Keep a 12 mm test finger off the end of a live pin while its connector is open. Heights are from the pin's tip, positive outward.

- **Pin:** 12 mm diameter, 11.4 mm at the tip. Its end hole is 7 mm wide and 8.2 mm deep, with a 7.8 mm groove from −6 to −8. A 5 mm bore continues below.
- **Surrounding shroud:** 23.5 mm bore up to +7.7, then a 26 mm mouth ending at +10.5.
- **Mating plug:** a spring ring with an 11.5 mm opening passes over the cap. A central post up to 4.5 mm thick passes through it into the pin. The plug's floor comes to +9.5.
- **Fitting:** by hand from the front, without glue; it must stay on when the plug is pulled off.
- **Material rating:** V-0.
- **Quantity:** 50,000 a year.

The finger has to jam before it reaches metal. A sleeve 11.4 mm across and 9 mm high leaves about 6 mm to the shroud's bore, half the finger's width. It still passes the 11.5 mm spring opening and stops 0.5 mm short of the plug's floor. A 5 mm bore lets the post through, with a flared entry to guide it.

Two legs, 3 mm wide, reach into the pin. Their barbs measure 7.6 mm across, so each leg bends 0.3 mm to pass the 7 mm hole and then opens in the groove. The legs are curved in section, with the outer face 0.63 mm from the neutral axis. Over a free length of 6.1 mm the strain there is 3 × 0.63 × 0.3 / 6.1², or about 1.5%. That is about the limit for a single snap in dry PA6-GF30 V0, so the caps must be conditioned to normal moisture before they are fitted, which raises the limit to about 2%.

The part is injection moulded. Two core pins meet in the bore, and slides free the barbs.

The model, in CadQuery:

```python
"""Touch cap."""

import cadquery as cq

DRAFT = 0.6
PIN_BORE = 5
CAP_HOLE = 7
CAP_LIP = 6
CAP_GROOVE_W = 2
CAP_D, CAP_H, CAP_BARB, CAP_LEG_W = 11.4, 9, 0.3, 3


def turned(*corners):
    """A solid of revolution about z, from (diameter, z) corners."""
    return (
        cq.Workplane("XZ")
        .polyline([(d / 2, z) for d, z in corners])
        .close()
        .revolve(360, (0, 0, 0), (0, 1, 0))
    )


# A finger wedges between this sleeve and the shroud before it reaches the pin; two barbed legs snap into the pin
stem, barb, hook, end = CAP_HOLE - 0.05, CAP_HOLE + 2 * CAP_BARB, -CAP_LIP - 0.1, 0.1 - CAP_LIP - CAP_GROOVE_W
cap = (
    cq.Workplane("YX")
    .rect(CAP_LEG_W, CAP_D)
    .extrude(-end, taper=DRAFT)
    .intersect(turned((0, 0), (stem, 0), (stem, hook), (barb, hook), (barb, hook - 0.4), (stem - 0.3, end), (0, end)))
    .union(turned((0, 0), (CAP_D, 0), (CAP_D - 0.2, CAP_H - 1), (CAP_D - 1.4, CAP_H), (0, CAP_H)))
    .cut(turned((0, end), (PIN_BORE + 0.2, end), (PIN_BORE, 0), (PIN_BORE + 0.2, CAP_H - 1), (PIN_BORE + 2, CAP_H), (0, CAP_H)))
)

result = cap
```
